Body and propeller guard of a 0.9 kg camera quadcopter; 2,000 a year. Origin: middle of the rotors, on the floor; nose toward -y, z up, mm.

- Four 90 mm propellers at (±56.6, ±56.6), z 10.6 to 17.6. They must stay untouched when the craft brushes a wall at 0.5 m/s.
- Main plate, underside z = 33: M3 screws at (±22.3, -16.5) and (±16.5, 22.3). Belly plate, top z = 2: M2 screws at the same places.
- M2.5 posts stand at (±19.4, -100, 18) and (0, 48, 13).
- Inside, turned 45°: board 44 square, z 25.4 to 27; video unit 33.5 square, z 2 to 15.
- Antenna sockets at (±45, 0, 31.5), leaning out 30°: thread 6.35, hexagon 8 across.
- USB-C mouth at (0, -102.9, 14), facing forward. Its board, top z = 12.4, is held from below by thread-forming M2 screws at (±8, -96.5).
- Battery plug at (0, 83.5), down to z = 19.5.
- Light strip 2 high round sides and tail.
- Three 1.3 mm wires run to each motor, close under the main plate's diagonal arms, and cross the duct wall.
- Dipole antenna, taped under the main plate: its 1.2 mm arms leave to both sides at y = 73, z = 32.1.

Plan limit 250 x 250.

Rings, hollow body, bumper and tail tower form one piece, because joints would sit where a bump loads them. Polycarbonate takes knocks, and 2,000 a year suits injection moulding. Walls are about 1.6 mm with about 1° of draft, open downward.

The throats are 94 mm across, 2 mm clear of the blades, and flare upward into a bell mouth. Each ring is solid above the light strip, about 6 mm thick. I estimate that 4 mm would keep the blades free only up to 0.3 m/s, not the 0.5 asked; more depth would cover the strip. The hoops therefore reach 2 mm further outward: that is (6/4)³ = 3.4 times as stiff, good for 0.3 x √3.4 = 0.55 m/s. It makes the guard 221 mm wide and adds about 9 g. The thick hoop also cools slowly, and takes about 2.25 times as long as one of 4 mm.

Columns at the four screw points take an insert at each end and are tied to the duct walls. The antenna seats are thickened to 2.8 mm, and two cheeks 8.3 mm apart hold each socket's hexagon while its nut is tightened. Their holes lean across the mould's pull, so they are drilled. A slide forms the USB window.

The model, in FreeCAD:

```python
"""Guard."""

import math
import FreeCAD as App
import Part
from FreeCAD import Vector

DIAGONAL = 160
M = DIAGONAL / 2 / math.sqrt(2)
ROTORS = {  # place, hand (+1 anticlockwise from above), angle of the blades
    "front left": ((M, -M), -1, -1),
    "front right": ((-M, -M), 1, 10),
    "rear right": ((-M, M), -1, 3),
    "rear left": ((M, M), 1, 0),
}
MOTORS = [place for place, _, _ in ROTORS.values()]
SIDES = (1, -1)
DRAFT = math.tan(math.radians(1))
CLEAR = {2: 2.2, 2.5: 2.7, 3: 3.2}
PILOT = 1.6  # for a thread-forming M2
PLATE_Z = 33
NOSE_POST = (19.4, -100)
TAIL_POST = (0, 48)
COLUMNS = [(22.3, -16.5), (-22.3, -16.5), (16.5, 22.3), (-16.5, 22.3)]
PLUG_Y = 83.5
USB_SHELL = (8.94, 3.26)
BORE_R, LIP_R, WALL_R, DUCT_TOP_R = 47, 52, 48.5, 50.8
RING_Z, THROAT_Z, SEAT_TOP, LIP_Z, RIM_Z = 10, 11.5, 13, 16.8, 18
HOOP_R = 54  # the edge of the lip; the waists are struck from LIP_R, which sets the line of wall and light strip
HOOP = [(48, 12.8), (52.2, 12.9), (53.75, 14.4), (53.85, 17.1), (48, 17.1)]  # each ring is solid between lip and light strip, about 6 thick, to keep a bump off the blades
KEEL_Z, WALL = 6, 1.6
SIDE_WAIST, END_WAIST = 17.5, 45
DIP, DIP_Y, DIP_R = 3.5, (18, 26), 12  # the rings deepen toward the side waists, and the light strip follows their foot
BUMPER = [(0, -99.5, 30), (25.5, -111.3, 10), (42, -100.2, 0), (30, -80, 0)]
BUMPER_BLEND = [(29, -108.6, 0), (33.8, -105.5, 9), (44, -108.6, 0), (44, -103, 0), (29, -100, 0)]  # from the bumper into each front ring
CREST_X, CREST_Z, TOWER_Y, WELL_Y = 32.6, 36, 90, -74
TOWER = [(20, 72, 0), (20, 82.5, 0), (9.5, TOWER_Y, 6)]
SMA_SEAT = (45, 31.5)
SMA_LEAN = 30
SMA_HOLE = 6.5
SMA_WALL, SMA_HEX, SMA_PAD, SMA_CHEEKS = 2.8, (8, 2), (38.5, 48.5), (41, 45.6)  # a thick seat, and two cheeks that hold the socket's hexagon
COLUMN_R, BRIDGE_Y, BRIDGE_Z, BRIDGE_TOP = 3.5, (44, 53), 10.8, 13
NECK = 8.7
NECK_R = 100
NOSE_USB, NOSE_USB_BOSS = (-102.9, 14), (8, -96.5)  # a USB-C plug's grip, 12.35 wide, seats clear of the hollow bumper
STRIP_Z = 10.6
STRIP_H = 2
DIPOLE_Y = 73
DIPOLE_Z = 32.1
DUCT_VENT, WIRE_SHIFT = (0.3, 15, 10), 3  # beside each arm, from, to and deep: the way of the phase wires, and the propeller draws air through it
BELLY_T = 2

XZ = App.Placement(Vector(), App.Rotation(Vector(1, 0, 0), 90))
YZ = App.Placement(Vector(), App.Rotation(Vector(1, 1, 1), 120))


def rounded(corners):
    """A closed wire from corners (x, y, radius)."""
    points = [Vector(c[0], c[1], 0) for c in corners]
    runs = []
    for k, (here, corner) in enumerate(zip(points, corners)):
        back, on = (points[k - 1] - here).normalize(), (points[(k + 1) % len(points)] - here).normalize()
        radius, half = corner[2] if len(corner) > 2 else 0, back.getAngle(on) / 2
        if radius:
            reach = radius / math.tan(half)
            middle = here + (back + on).normalize() * (radius / math.sin(half) - radius)
            runs.append((here + back * reach, middle, here + on * reach))
        else:
            runs.append((here,))
    edges = []
    for run, following in zip(runs, runs[1:] + runs[:1]):
        if len(run) == 3:
            edges.append(Part.Arc(*run).toShape())
        edges.append(Part.LineSegment(run[-1], following[0]).toShape())
    return Part.Wire(edges)


def inset(corners, by):
    """The same corners, moved inward."""
    points = [Vector(c[0], c[1], 0) for c in corners]
    way = math.copysign(1, sum(a.cross(b).z for a, b in zip(points, points[1:] + points[:1])))
    moved = []
    for k, (here, corner) in enumerate(zip(points, corners)):
        a, b = (here - points[k - 1]).normalize(), (points[(k + 1) % len(points)] - here).normalize()
        spot = here + Vector(-a.y - b.y, a.x + b.x, 0) * (way * by / (1 + a.dot(b)))
        radius = corner[2] if len(corner) > 2 else 0
        moved.append((spot.x, spot.y, radius and radius - by * way * math.copysign(1, a.cross(b).z)))
    return moved


def both(half):
    """Corners of the +x half, and their mirror images."""
    return [*half, *((-c[0], *c[1:]) for c in reversed(half) if c[0])]


def pair(spot):
    return [(side * spot[0], spot[1]) for side in SIDES]


def polar(radius, angle, about=(0, 0)):
    return about[0] + radius * math.cos(math.radians(angle)), about[1] + radius * math.sin(math.radians(angle))


def drafted(corners, z0, z1, slope=DRAFT):
    """A prism that has these corners at z0 and narrows toward z1."""
    start = rounded(corners).translated(Vector(0, 0, z0))
    end = rounded(inset(corners, abs(z1 - z0) * slope)).translated(Vector(0, 0, z1))
    return Part.makeLoft([start, end], True, True)


def slab(plane, corners, reach):
    """A prism that reaches equally far to both sides of a plane through the origin."""
    face = Part.Face(rounded(corners)).translated(Vector(0, 0, -reach))
    return face.extrude(Vector(0, 0, 2 * reach)).transformed(plane.toMatrix())


def oblong(x0, x1, y0, y1, radius=0):
    return [(x0, y0, radius), (x1, y0, radius), (x1, y1, radius), (x0, y1, radius)]


def turned(profile):
    """A solid of revolution about z from corners (r, z, radius)."""
    face = Part.Face(rounded(profile)).transformed(XZ.toMatrix())
    return face.revolve(Vector(0, 0, 0), Vector(0, 0, 1), 360)


def guard_outline(radius, z):
    """Four rings of this radius and the waists that join them."""
    waist = lambda r: M + math.sqrt((LIP_R + r) ** 2 - M ** 2)
    rings = [Vector(x, y, z) for x, y in ((M, -M), (M, M), (-M, M), (-M, -M))]
    waists = [Vector(*polar(waist(r), 90 * k), z) for k, r in enumerate((SIDE_WAIST, END_WAIST) * 2)]
    toward = lambda a, b, length: a + (b - a).normalize() * length
    edges = []
    for k, ring in enumerate(rings):
        start, end, following = (toward(ring, waists[k - 1], radius), toward(ring, waists[k], radius), toward(rings[(k + 1) % 4], waists[k], radius))
        edges.append(Part.Arc(start, toward(ring, Vector(0, 0, z), -radius), end).toShape())
        edges.append(Part.Arc(end, toward(waists[k], Vector(0, 0, z), (waists[k] - end).Length), following).toShape())
    return Part.Wire(edges)


def foot_line(z):
    """A line from tail to nose that follows the foot of the rings, in (y, z)."""
    return both([(120, z, 0), (DIP_Y[1], z, DIP_R), (DIP_Y[0], z - DIP, DIP_R)])


def duct(wall=0.0):
    """The air way of one ring: throat, bell mouth, and the wall of the body above it."""
    if wall:
        return turned([(0, -2), (BORE_R + wall, -2), (BORE_R + wall + 0.2, THROAT_Z + 1.5, 4), (DUCT_TOP_R + wall + 0.2, RIM_Z - 0.2, 3), (DUCT_TOP_R + wall + 0.5, 38), (0, 38)])
    return turned([(0, -2), (BORE_R + 0.2, -2), (BORE_R, THROAT_Z), (BORE_R + 0.05, THROAT_Z + 3, 6), (DUCT_TOP_R, RIM_Z + 0.6, 3), (DUCT_TOP_R + 0.3, 38), (0, 38)])


def beside_neck(side, wall=0.0):
    """All that lies on one side of the tail's neck."""
    radius = NECK_R + wall
    return cone((side * (NECK + NECK_R), M), -2, radius - (PLATE_Z + 2) * DRAFT, PLATE_Z + 6, radius + 6 * DRAFT)


def at_motors(shape, wall=0.0):
    """A shape round each motor; the rear two give way to the tail's neck."""
    placed = []
    for x, y in MOTORS:
        here = shape.translated(Vector(x, y, 0))
        placed.append(here.common(beside_neck(math.copysign(1, x), wall)) if y > 0 else here)
    return placed


def guard_humps(wall=0.0):
    """The raised body: a ramp to each side with its antenna seat, a ramp to the nose, and the tail tower."""
    lean = math.tan(math.radians(SMA_LEAN))
    on_seat = lambda x: SMA_SEAT[1] + (SMA_SEAT[0] - x) * lean
    across = both([(74, 12, 0), (74, RIM_Z - 0.2, 0), (62, RIM_Z, 26), (51.5, on_seat(51.5), 4), (SMA_SEAT[0] - (CREST_Z - SMA_SEAT[1]) / lean, CREST_Z, 4), (20, CREST_Z, 0), (20, 30, 0)])
    along = [(-92, 12, 0), (-92, RIM_Z - 0.2, 0), (-82, RIM_Z, 10), (-64, PLATE_Z, 0), (PLUG_Y - 1, PLATE_Z, 0), (PLUG_Y - 1, 12, 0)]
    humps = slab(XZ, inset(across, wall), 22).fuse(slab(YZ, inset(along, wall), 22))
    if not wall:
        humps = humps.fuse(drafted(both(TOWER), RIM_Z - 1, PLATE_Z))
    return humps.removeSplitter()


def cone(spot, z0, r0, z1, r1):
    return turned([(0, z0), (r0, z0), (r1, z1), (0, z1)]).translated(Vector(spot[0], spot[1], 0))


def guard_room(wall=WALL):
    """The hollow under the webs, open downward, and the well in the crest."""
    room = Part.makeLoft([guard_outline(WALL_R - wall + 0.1, -1), guard_outline(WALL_R - wall - 0.15, RIM_Z - wall)], True, True)
    room = room.fuse(drafted(inset(both(BUMPER), wall), -1, RIM_Z - wall))
    room = room.fuse(guard_humps(wall))
    room = room.fuse(drafted(oblong(-CREST_X, CREST_X, WELL_Y, PLUG_Y - 3), 20, CREST_Z + 1, 0)).removeSplitter()
    return room.cut(at_motors(duct(wall), wall))


def guard_top_cuts():
    """All that is sunk from above: tail pocket, room of the tail standoff, notches for plug and dipole, vents, holes for inserts."""
    top = PLATE_Z + 1
    pocket = drafted(inset(both([(20, PLUG_Y - 7, 0), *TOWER[1:]]), WALL + 0.1), top, RIM_Z + 0.6)
    pocket = pocket.fuse(drafted(oblong(-NECK, NECK, BRIDGE_Y[0] - 0.5, BRIDGE_Y[1] + 0.5), top, BRIDGE_TOP))
    for side in SIDES:
        pocket = pocket.cut(cone((side * (NECK + NECK_R), M), BRIDGE_TOP - 1, NECK_R + WALL + 0.1, top + 1, NECK_R + WALL - 0.2))
    cuts = [*pocket.Solids, drafted(oblong(-18, 18, PLUG_Y - 2.9, PLUG_Y + 2.9), top, PLATE_Z - 4.4),
            drafted(oblong(-13, 13, DIPOLE_Y - 1, DIPOLE_Y + 1), top, DIPOLE_Z - 1)]
    wall_at, (near, far, deep) = DIAGONAL / 2 - DUCT_TOP_R, DUCT_VENT
    for k, place in enumerate(MOTORS):
        across = sorted(math.copysign(end, wire_shift(k)) for end in (near, far))
        vent = drafted(oblong(wall_at - 4, wall_at + 4, *across), top, PLATE_Z - deep)
        cuts.append(vent.rotated(Vector(0, 0, 0), Vector(0, 0, 1), math.degrees(math.atan2(place[1], place[0]))))
    bore = turned([(0, top), (2, top), (2, PLATE_Z - 5), (1.55, PLATE_Z - 5), (1.4, LIP_Z), (0, LIP_Z)])
    return cuts + [bore.translated(Vector(*spot, 0)) for spot in COLUMNS]


def wire_shift(motor):
    """How far to the left of its arm a motor's wires cross the wall, beside the column."""
    return WIRE_SHIFT * (-1 if MOTORS[motor][0] > 0 else 1)


def nose_window():
    y, z = NOSE_USB[0] + 2.5, NOSE_USB[1]
    r = (USB_SHELL[1] + 0.4) / 2
    x = (USB_SHELL[0] + 0.4) / 2 - r
    slot = Part.Wire([
        Part.LineSegment(Vector(-x, y, z - r), Vector(x, y, z - r)).toShape(),
        Part.Arc(Vector(x, y, z - r), Vector(x + r, y, z), Vector(x, y, z + r)).toShape(),
        Part.LineSegment(Vector(x, y, z + r), Vector(-x, y, z + r)).toShape(),
        Part.Arc(Vector(-x, y, z + r), Vector(-x - r, y, z), Vector(-x, y, z - r)).toShape(),
    ])
    return Part.Face(slot).extrude(Vector(0, -8, 0))


def sma_place(side):
    return App.Placement(Vector(side * SMA_SEAT[0], 0, SMA_SEAT[1]), App.Rotation(Vector(0, 1, 0), side * SMA_LEAN))


def sma_boss():
    """Under the left antenna seat: the pad that thickens it, and two cheeks against two flats of the socket"""
    down_to = lambda depth: Part.makeBox(80, 80, 80, Vector(-40, -40, -depth)).transformed(sma_place(1).toMatrix())
    across, high = SMA_HEX
    pad = drafted(oblong(*SMA_PAD, -12, 12), CREST_Z, RIM_Z).common(down_to(SMA_WALL))
    boss = drafted(oblong(*SMA_CHEEKS, -12, 12), CREST_Z, RIM_Z).common(down_to(SMA_WALL + high + 0.3))
    boss = boss.cut(drafted(oblong(*SMA_PAD, -across / 2 - 0.15, across / 2 + 0.15), RIM_Z + 6, CREST_Z + 1))
    return boss.fuse(pad).removeSplitter()


def guard_moulding():
    levels = [(WALL_R - 0.2, 0), (WALL_R, RING_Z + 0.3), (WALL_R, SEAT_TOP), (HOOP_R, LIP_Z), (HOOP_R, RIM_Z - 0.5), (HOOP_R - 0.4, RIM_Z)]
    keel = both([(90, RING_Z + 1, 0), (85, RING_Z, 0), (79.5, 0, 2), (67, 0, 2), (63, KEEL_Z, 3)])

    below = slab(YZ, [*foot_line(RING_Z), (-120, 0), (120, 0)], 120)
    below = below.cut(slab(XZ, keel, 30))
    below = below.cut(slab(YZ, [(-90, RING_Z + 1), (-78, KEEL_Z), (70, KEEL_Z), (82, RING_Z + 1)], 30))

    inside = guard_room()
    inside = inside.cut(drafted(oblong(-12, 12, *BRIDGE_Y), CREST_Z + 2, BRIDGE_Z, DRAFT * 0.6))
    boss = sma_boss()
    inside = inside.cut([boss, boss.rotated(Vector(0, 0, 0), Vector(0, 0, 1), 180)])
    for spot in COLUMNS:
        inside = inside.cut(cone(spot, -2, COLUMN_R - 0.35, CREST_Z + 2, COLUMN_R + 0.15))
        to_ring = math.degrees(math.atan2(math.copysign(M, spot[1]) - spot[1], math.copysign(M, spot[0]) - spot[0]))
        place = App.Placement(Vector(*spot, 0), App.Rotation(Vector(0, 0, 1), to_ring))
        inside = inside.cut(drafted(oblong(1, 5, -2.6, 2.6), RIM_Z, KEEL_Z + 0.5).transformed(place.toMatrix()))  # ties the column to the wall
    for spot in pair(NOSE_USB_BOSS):
        inside = inside.cut(cone(spot, NOSE_USB[1] - USB_SHELL[1] / 2, 2.1, RIM_Z, 2.25))

    guard = Part.makeLoft([guard_outline(*level) for level in levels], True, True)
    guard = guard.fuse([turned(HOOP).translated(Vector(*place, 0)) for place in MOTORS])
    guard = guard.fuse(drafted(both(BUMPER), RIM_Z - 0.5, 0))
    guard = guard.fuse(drafted(both(BUMPER), RIM_Z - 0.5, RIM_Z, 0.8))
    for side in SIDES:
        blend = [(side * x, y, radius) for x, y, radius in BUMPER_BLEND]
        guard = guard.fuse(drafted(blend, RIM_Z - 0.5, SEAT_TOP + 0.5))
        guard = guard.fuse(drafted(blend, RIM_Z - 0.5, RIM_Z, 0.8))
    guard = guard.fuse(guard_humps()).removeSplitter()
    guard = guard.cut(drafted(oblong(-CREST_X, CREST_X, -30, 30), PLATE_Z, CREST_Z + 1, 0))
    guard = guard.cut(at_motors(duct()))
    guard = guard.cut(below)
    for spot in COLUMNS:
        guard = guard.fuse(cone(spot, THROAT_Z + 1, COLUMN_R + 0.3, PLATE_Z, COLUMN_R))
        guard = guard.fuse(cone(spot, BELLY_T, COLUMN_R + 0.2, THROAT_Z + 1, COLUMN_R + 0.2))
    guard = guard.removeSplitter()
    guard = guard.cut(inside)
    guard = guard.cut(guard_top_cuts())
    for spot in COLUMNS:
        guard = guard.cut(turned([(0, 0), (1.5, 0), (1.5, BELLY_T + 4), (1.4, LIP_Z), (0, LIP_Z)]).translated(Vector(*spot, 0)))
    for spot in pair(NOSE_USB_BOSS):
        guard = guard.cut(cone(spot, RING_Z, PILOT / 2, RIM_Z - 1.1, PILOT / 2))
    for spot in [*pair(NOSE_POST), TAIL_POST]:
        guard = guard.cut(cone(spot, BRIDGE_Z - 0.1, CLEAR[2.5] / 2, RIM_Z + 1, CLEAR[2.5] / 2))
    guard = guard.cut(drafted(oblong(-1.5, 1.5, PLUG_Y, TOWER_Y - 2), RING_Z - 1, STRIP_Z + STRIP_H))  # way of the light strip's lead
    return guard.cut(nose_window())


guard = guard_moulding()
for side in SIDES:
    hole = Part.makeCylinder(SMA_HOLE / 2, 3 * SMA_WALL, Vector(0, 0, -1.5 * SMA_WALL))  # SMA bulkhead, 1/4-36
    guard = guard.cut(hole.transformed(sma_place(side).toMatrix()))

result = guard.removeSplitter()
Part.show(result)
```
